The rotor of a small fan spins on this part at up to 8,000 rpm, for five years without service. Positions run forward from the rear face of the rear bearing.
- Two ball bearings, 4.00 mm bore, at 0 to 4 mm and 17.2 to 21.2 mm. The part must slide through both at assembly.
- Brass hub bush, 3.96 mm bore, from 25.2 to 30.7 mm. It is pressed on for good and passes only the bearings' friction.
- Behind the rear bearing: a 0.46 mm shim, then a standard 4 x 0.4 mm circlip (DIN 471), put on over the end. Together they take 9 N that pulls the part forward.
- A label closes the housing 2.4 mm behind the bearing.
- Yearly quantity: 100,000.

One ground diameter can serve both fits. At 3.99 mm the shaft slides in the 4.00 mm bearings and is 0.03 mm tight in the 3.96 mm bush, so no step is needed and it can be ground centreless.

Hardened 420 stainless resists wear and rust. The bar is cut, chamfered and grooved, then hardened and ground.

It is 32.4 mm long, from the bush's front end to 1.7 mm behind the rear bearing, which leaves 0.7 mm to the label. The circlip groove is the standard 3.8 mm across and 0.5 mm wide. Its rear wall lies 0.86 mm behind the bearing, just the shim plus the clip, so the 9 N seats the clip without slack. That wall has 1.2 mm² of bearing area, so the pressure is only 8 MPa. Chamfers of 0.3 mm lead the shaft into bearings and bush.

The part in CadQuery (millimetres):

```python
"""Shaft. z runs forward; z = 0 lies 2.8 mm behind the rear face of the rear bearing."""

import cadquery as cq

SHAFT_D, SHAFT_Z0, SHAFT_Z1, SHAFT_CHAMFER = 3.99, 1.1, 33.5, 0.3  # slides in both bearings, tight in the bush
CLIP_GROOVE_D = 3.8
GROOVE_W = 0.5
CLIP_T = 0.4
SHIM_T = 0.46
BEARING_Z = (2.8, 20)
CLIP_Z = BEARING_Z[0] - SHIM_T - CLIP_T


def ring(outside, bore, height):
    return cq.Workplane("XY").circle(outside / 2).circle(bore / 2).extrude(height)


shaft = (
    cq.Workplane("XY", origin=(0, 0, SHAFT_Z0))
    .circle(SHAFT_D / 2)
    .extrude(SHAFT_Z1 - SHAFT_Z0)
    .edges("%CIRCLE")
    .chamfer(SHAFT_CHAMFER)
    .cut(ring(SHAFT_D, CLIP_GROOVE_D, GROOVE_W).translate((0, 0, CLIP_Z)))
)

result = shaft
```
